- The clamping arm of a small hold-down clamp: it presses an adjustable M5 spindle on the work.
- Datum: base hinge axis x = 0, x toward the free end, middle plane y = 0 (mm).
- Turns on 4 mm rivets at x = 0 (base) and x = 9 (link).
- Plates of the base and link stand either side, their inner faces at y = ±2.1, as far as x = 12.5.
- The spindle crosses the arm at right angles and can be set from x = 26 to 42. Nuts and washers clamp it from above and below.
- At lock, the link's stop lands on the upper edge between x = 13 and 16.
- Loads: 490 N up at x = 30 or 350 N at x = 42, balanced about the base hinge by 1,630 N down at x = 9.
- 6,000 a year, indoors.

The arm must be narrow at its hinges and open for the spindle further out. One 1.9 mm strip, doubled on itself, gives both: its closed end wraps a 5.3 mm slot, and its tails come together to 3.84 mm, which fits between the plates. A solid bar would need the slot milled.

The worst section is at the link's hole. Two tails 8 mm deep with a 4.1 mm hole have a modulus of 35 mm³, so 350 × 33 / 35 = 330 MPa. Annealed SAE 1022, listed as S235, is folded soft and then carbonitrided, for a core that yields at about 700 MPa and hard holes. The 8 mm depth also leaves 1.95 mm of metal on each side of the hole.

The legs start to spread at 13 mm, just beyond the plates. Both holes are reamed through both tails after folding, in a jig that locates on the top edge, because the stop lands there. Zinc plated.

The part in FreeCAD (millimetres):

```python
"""Arm. One strip doubled round the spindle's slot, its tails closed for the two rivets."""

from math import cos, radians, sin
import FreeCAD as App
import Part
from FreeCAD import Vector

ARM_CRANK = 9
SHEET = 1.9  # 14 gauge
PIN_HOLE = 4.1
TAIL_GAP = 0.04  # between the arm's two tails
ARM_L, ARM_DEPTH, ARM_SLOT = 46.5, 8, 5.3  # the depth leaves one thickness of metal on each side of the link's rivet
ARM_SPLAY_AT, ARM_SPLAY_ANGLE, ARM_BEND_R = 13, 25, 1.9


def polar(start, length, angle):
    return start + Vector(length * cos(radians(angle)), length * sin(radians(angle)), 0)


def offset_run(rise, angle, radius):
    """The straight between the two bends of an offset in the linkage sheet, and the length of the whole offset."""
    middle, a = radius + SHEET / 2, radians(angle)
    straight = (rise - 2 * middle * (1 - cos(a))) / sin(a)
    return straight, 2 * middle * sin(a) + straight * cos(a)


REACH = ARM_L - SHEET - ARM_SLOT / 2
ARM_RAMP, ARM_OFFSET_L = offset_run((ARM_SLOT - TAIL_GAP) / 2, ARM_SPLAY_ANGLE, ARM_BEND_R)
# the tails are left long, for the outline to round
ARM_LEG = [ARM_DEPTH + ARM_SPLAY_AT, (-ARM_SPLAY_ANGLE, ARM_BEND_R), ARM_RAMP, (ARM_SPLAY_ANGLE, ARM_BEND_R),
           REACH - ARM_SPLAY_AT - ARM_OFFSET_L]
ARM_RUN = [*ARM_LEG, (180, ARM_SLOT / 2), *ARM_LEG[::-1]]


def strip_section(start, direction, run, thickness):
    """The edge view of a bent strip, whose centre line leaves start in that direction; a positive bend turns left."""
    sides, ends = [], []
    for side in (1, -1):
        way, point = direction, polar(start, side * thickness / 2, direction + 90)
        edges = []
        ends.append(point)
        for step in run:
            if isinstance(step, tuple):
                angle, radius = step
                turn = 1 if angle > 0 else -1
                radius += thickness * (side != turn)
                centre = polar(point, radius, way + 90 * turn)
                middle, to = (polar(centre, radius, way - 90 * turn + angle * share) for share in (0.5, 1))
                edges.append(Part.Arc(point, middle, to).toShape())
                way += angle
            else:
                to = polar(point, step, way)
                edges.append(Part.LineSegment(point, to).toShape())
            point = to
        ends.append(point)
        sides.append(edges)
    start_cap = Part.LineSegment(ends[2], ends[0]).toShape()
    end_cap = Part.LineSegment(ends[1], ends[3]).toShape()
    return Part.Face(Part.Wire([*sides[0], end_cap, *sides[1][::-1], start_cap]))


section = strip_section(Vector(-ARM_DEPTH, -(TAIL_GAP + SHEET) / 2, -ARM_DEPTH), 0, ARM_RUN, SHEET)
strip = section.extrude(Vector(0, 0, 2 * ARM_DEPTH))

r = ARM_DEPTH / 2
top, bottom = Vector(0, -ARM_DEPTH, r), Vector(0, -ARM_DEPTH, -r)
far_top, far_bottom = Vector(2 * ARM_L, -ARM_DEPTH, r), Vector(2 * ARM_L, -ARM_DEPTH, -r)
outline = Part.Wire([
    Part.Arc(top, Vector(-r, -ARM_DEPTH, 0), bottom).toShape(),
    Part.LineSegment(bottom, far_bottom).toShape(),
    Part.LineSegment(far_bottom, far_top).toShape(),
    Part.LineSegment(far_top, top).toShape(),
])
arm = strip.common(Part.Face(outline).extrude(Vector(0, 2 * ARM_DEPTH, 0)))

for x in (0, ARM_CRANK):
    arm = arm.cut(Part.makeCylinder(PIN_HOLE / 2, 2 * ARM_DEPTH, Vector(x, -ARM_DEPTH, 0), Vector(0, 1, 0)))

result = arm.removeSplitter()
Part.show(result)
```
